- The closing piece of a 90° elbow valve in a fire monitor: water enters from below and leaves sideways.
- Datum: the valve's centre. It turns 90° about a cross axis, from the outlet side to the top.
- Shut, it seals on a PTFE ring with a spherical face of 46 mm radius, touching from 57 to 64 mm across.
- Driven on one side by a round 20 mm tang with flats 11.9 mm apart, and guided on the other by an 11.9 mm pin. Both reach from 38.3 mm in to 29 mm from the centre.
- The water must press it on the seat without loading the pin.
- Up to 20 bar shut; 25 Nm to turn.
- Goes in through an M80x1.5 port.
- Open, it should leave at least 45 mm of the 57 mm waterway's height.
- 1,000 a year; gritty water.

Only the side that seals needs a sphere, so this is a dome on two ears, turned from 6061 bar, milled and hard anodised against grit. The 46 mm dome radius matches the seat. At 20 bar it takes up to π x 32² x 2 MPa = 6.4 kN, and it is 10 mm thick at the centre.

The outside is cut to 76 mm, which passes the port's thread. The ears are 8 mm thick and 28 mm wide. Being round inside, they are 60 mm apart in the middle but 2 x √(30² - 14²) = 53 mm at their edges, so they stand 2 mm into the 57 mm stream on each side and take about 2% of its area. Parked at the top, the cup's edge is 22 mm above the centre, which leaves 22 + 28.5 = 50.5 mm of height.

The tang's slot is 12 x 23 mm: its flanks drive, and its length leaves free movement towards the seat. The pin's hole is drawn out by 1 mm the same way. So the water pushes the dome home, and the seat, not the pin, takes the load.

The model, in FreeCAD:

```python
"""Half-ball."""

from math import sqrt
import FreeCAD as App
import Part
from FreeCAD import Vector

EDGE = 0.4
DOME_R, CUP_D, CUP_BORE, CUP_FLOOR, EAR_W, EAR_END = 46, 76, 60, 24, 28, -17  # half-ball
TANG_W = 12
TRUNNION_D = 20
LOWER_PIN = 12


def leg(r, side):
    """The other leg of a right triangle whose hypotenuse is r."""
    return sqrt(r * r - side * side)


def flats(across, z0, z1):
    return [
        Part.makeBox(across, 3 * across, z1 - z0, Vector(x, -1.5 * across, z0))
        for x in (-1.5 * across, across / 2)
    ]


def half_ball_blank():
    r, bore = CUP_D / 2, CUP_BORE / 2
    dome = Part.Arc(
        Vector(r, 0, leg(DOME_R, r)),
        Vector(r / 2, 0, leg(DOME_R, r / 2)),
        Vector(0, 0, DOME_R),
    ).toShape()
    sides = Part.makePolygon([
        Vector(0, 0, DOME_R),
        Vector(0, 0, CUP_FLOOR + 12),
        Vector(12, 0, CUP_FLOOR + 12),
        Vector(bore, 0, CUP_FLOOR),
        Vector(bore, 0, EAR_END + EDGE),
        Vector(bore + EDGE, 0, EAR_END),
        Vector(r - EDGE, 0, EAR_END),
        Vector(r, 0, EAR_END + EDGE),
        Vector(r, 0, leg(DOME_R, r)),
    ])
    profile = Part.Face(Part.Wire([dome] + sides.Edges))
    return profile.revolve(Vector(0, 0, 0), Vector(0, 0, 1), 360)


tang_h = TRUNNION_D + 3
tang_slot = Part.makeBox(TANG_W, CUP_D, tang_h, Vector(-TANG_W / 2, -CUP_D, -tang_h / 2))
long_edges = [e for e in tang_slot.Edges if abs(e.tangentAt(e.FirstParameter).y) > 0.99]
tang_slot = tang_slot.makeFillet(3.3, long_edges)

# slotted, so that the water presses the dome on its seat
pin_r = LOWER_PIN / 2
pin_top = (LOWER_PIN + 1) / 2
pin_z = pin_top - pin_r
pin_outline = Part.Wire([
    Part.Arc(Vector(pin_r, 0, pin_z), Vector(0, 0, pin_top), Vector(-pin_r, 0, pin_z)).toShape(),
    Part.LineSegment(Vector(-pin_r, 0, pin_z), Vector(-pin_r, 0, -pin_z)).toShape(),
    Part.Arc(Vector(-pin_r, 0, -pin_z), Vector(0, 0, -pin_top), Vector(pin_r, 0, -pin_z)).toShape(),
    Part.LineSegment(Vector(pin_r, 0, -pin_z), Vector(pin_r, 0, pin_z)).toShape(),
])
pin_slot = Part.Face(pin_outline).extrude(Vector(0, CUP_D, 0))

result = half_ball_blank()
for tool in flats(EAR_W, EAR_END, CUP_FLOOR - 2) + [tang_slot, pin_slot]:
    result = result.cut(tool)
result = result.removeSplitter()
Part.show(result)
```
